The inner wall of a plasma chamber, with vacuum and hydrogen plasma inside and cooling water outside. Datum: the chamber's axis and the plane of the seeds; headings run anticlockwise from the right, seen from above.

- Bore 140 mm, which sets the microwave field.
- End flanges join it at −177 and +70 mm; their locating rings are bored to suit this wall.
- An outer jacket of 160 mm bore surrounds it; keep at least 5 mm for water.
- Four sight tubes, 19 mm outside, aim at the seeds' centre from 24° above level, at headings 0, 180, −46 and −134°.
- A gauge tube, 28 mm outside, enters level at 180°, 2 mm below the seeds.
- A door tube, 100 × 50 mm with 13 mm corners, enters at −90°, centred 17 mm below the seeds.
- Water at 3 bar; up to 3 kW of heat.
- All joints vacuum-tight. 20 a year.

Vacuum inside and 3 bar of water outside press on this wall with 0.4 MPa. I make it 4 mm thick, 148 mm outside, which leaves 6 mm for the water. A plain tube of that size buckles near 9 MPa, so there is ample reserve for the openings, whose tubes are welded in and stiffen the edges.

304L welds without losing its resistance to corrosion and stands hydrogen. It conducts heat poorly, but 3 kW over 0.11 m² drops only about 7 K through 4 mm.

The piece starts as thick tube, faced to 247 mm and turned. Six openings remain. Four of them must look at one point, so all are cut in a single five-axis set-up and no error from re-clamping turns a sight line off the seeds. Each opening is 0.1 mm larger than its tube: enough to slide in, close enough to weld.

The model, in OpenSCAD:

```openscad
// Chamber liner. Its origin is on the chamber's axis at the floor, 1310 below the plane of the seeds.

$fn = 192;

KF_25 = [40, 26.2, 28, 24];  // ISO 2861: outside, recess, tube, bore
BORE = 140;
LINER_D = 148;
WALL_LOW = 1133;
WALL_TOP = 1380;
SLIP = 0.1;  // play of what is welded or brazed into a hole
SEED_Z = 1310;  // plane of the seeds
VIEW_TILT = 24;
VIEW_ANGLES = [0, 180, -46, -134];
VIEW_FACE = 116;
VIEW_TUBE = 19;
GAUGE_PORT_Z = 1308;
DOOR_Z = 1293;
THROAT = [90, 40];
THROAT_R = 8;
THROAT_WALL = 5;
eps = 0.1;

module tube(d, bore, length) {
    difference() {
        cylinder(d = d, h = length);
        translate([0, 0, -eps]) cylinder(d = bore, h = length + 2 * eps);
    }
}

module rounded_rectangle(size, r) {
    offset(r = r) square([size[0] - 2 * r, size[1] - 2 * r], center = true);
}

module wall() {
    difference() {
        translate([0, 0, WALL_LOW]) tube(LINER_D, BORE, WALL_TOP - WALL_LOW);

        // views
        for (angle = VIEW_ANGLES)
            translate([0, 0, SEED_Z])
                rotate([0, 90 - VIEW_TILT, angle])
                    cylinder(d = VIEW_TUBE + SLIP, h = VIEW_FACE);

        // gauge port
        translate([0, 0, GAUGE_PORT_Z])
            rotate([0, -90, 0])
                cylinder(d = KF_25[2] + SLIP, h = LINER_D);

        // door throat
        translate([0, 0, DOOR_Z])
            rotate([90, 0, 0])
                linear_extrude(height = LINER_D)
                    rounded_rectangle(
                        [for (size = THROAT) size + 2 * THROAT_WALL + SLIP],
                        THROAT_R + THROAT_WALL
                    );
    }
}

wall();
```
